The operator sets a conveyor's speed at a small controller on one leg. It needs a mount. 150 a year.

- Controller: front flange 60 x 96 mm, body behind it 54 x 76 mm and 70 mm deep, two M4 screws 86 mm apart on its upright centre line.
- The screws go on into a cable box behind, 64 mm wide, which closes against the back of the mount.
- The leg's flat side runs upright, 40 mm from the controller's centre line. The mount is fixed to it.
- A hand may push on the knob with 100 N.
- It sits at shin height, so no burrs.

A flat plate with a window is enough: the controller's flange covers the front, and the box clamps from behind by the same two screws.

The window is 55 x 77 mm, half a millimetre clear of the body on each side. The 4.5 mm holes then keep 2.25 mm of metal to its edge. The plate is 80 mm wide, so one long edge meets the leg and 8 mm stays free between leg and cable box for the weld. At 112 mm high it frames the flange by 8 mm above and below.

The strips above and below the window are the weak place. A push of 100 N bends them with 100 x 27.5 = 2,750 N mm; two strips of 17.5 x 4 mm see 29 MPa on average, which S235 takes easily.

It is laser cut, drilled, and tumbled before it is welded on.

The model, in build123d:

```python
"""Controller plate. It lies on its back: y is upright on the leg, the controller's centre line is x = 0, the leg's side x = -40, and the front z = 4."""

from types import SimpleNamespace as Sizes
from typing import NamedTuple
from build123d import *

Z = Vector(0, 0, 1)
UP = (Align.CENTER, Align.CENTER, Align.MIN)
PITCH = {2.5: 0.45, 3: 0.5, 4: 0.7, 5: 0.8, 6: 1, 8: 1.25, 10: 1.5, 12: 1.75, 16: 2, 9.73: 0.907, 17: 1, 25: 1.5, 28: 1}  # 9.73 is G1/8; the last three are fine threads
CLEAR = {2.5: 2.9, 3: 3.4, 4: 4.5, 5: 5.5, 6: 6.6, 8: 9, 10: 11, 12: 13.5, 16: 17.5}


class Holes(NamedTuple):
    """Like holes: (mouth, way in) of each, diameter, depth, tapped depth, countersink, and whether they are reamed."""
    places: list
    d: float
    depth: float
    thread: float = 0
    sink: float = 0
    reamed: bool = False


def along(points, way=-Z):
    return [(Vector(p), way) for p in points]


def frame(origin, z=Z, x=None):
    return Plane(origin=origin, z_dir=z, x_dir=x).location


DIMMER = Sizes(w=60, h=96, depth=70, z=244, plate=(80, 112, 4), window=(54, 76), pitch=86)


def turned(points, mode=Mode.ADD):
    """Revolves the outline (radius, z) about z."""
    with BuildSketch(Plane.XZ) as section:
        Polygon(*points, align=None)
    revolve(section.sketch, Axis.Z, mode=mode)


def core_drill(d):
    return round((d - PITCH[d]) * 10 + 0.01) / 10


def hole_shape(h, clear):
    r, core = h.d / 2, core_drill(h.d) / 2 if h.thread else 0
    mouth = [(0, 1), (h.sink / 2 + 1, 1), (r, r - h.sink / 2)] if h.sink else [(0, clear), (r, clear)]
    floor = [(r, -h.thread), (core, -h.thread), (core, -h.depth)] if 0 < h.thread < h.depth else [(r, -h.depth)]
    with BuildPart() as hole:
        turned([*mouth, *floor, (0, -h.depth - 0.3 * h.d * h.reamed)])
    return hole.part


def drill(*sets, clear=0.0):
    """Drills, taps and countersinks; clear starts the cut above a mouth that is slanted or round."""
    for h in sets:
        hole = hole_shape(h, clear)
        with Locations(*[frame(p, -way) for p, way in h.places]):
            add(hole, mode=Mode.SUBTRACT)


DIMMER_HOLES = Holes(along([(0, k * DIMMER.pitch / 2, DIMMER.plate[2]) for k in (-1, 1)]), CLEAR[4], DIMMER.plate[2])

with BuildPart() as flat:
    Box(*DIMMER.plate, align=UP)
    Box(DIMMER.window[0] + 1, DIMMER.window[1] + 1, DIMMER.plate[2], align=UP, mode=Mode.SUBTRACT)
    drill(DIMMER_HOLES)

result = flat.part
```
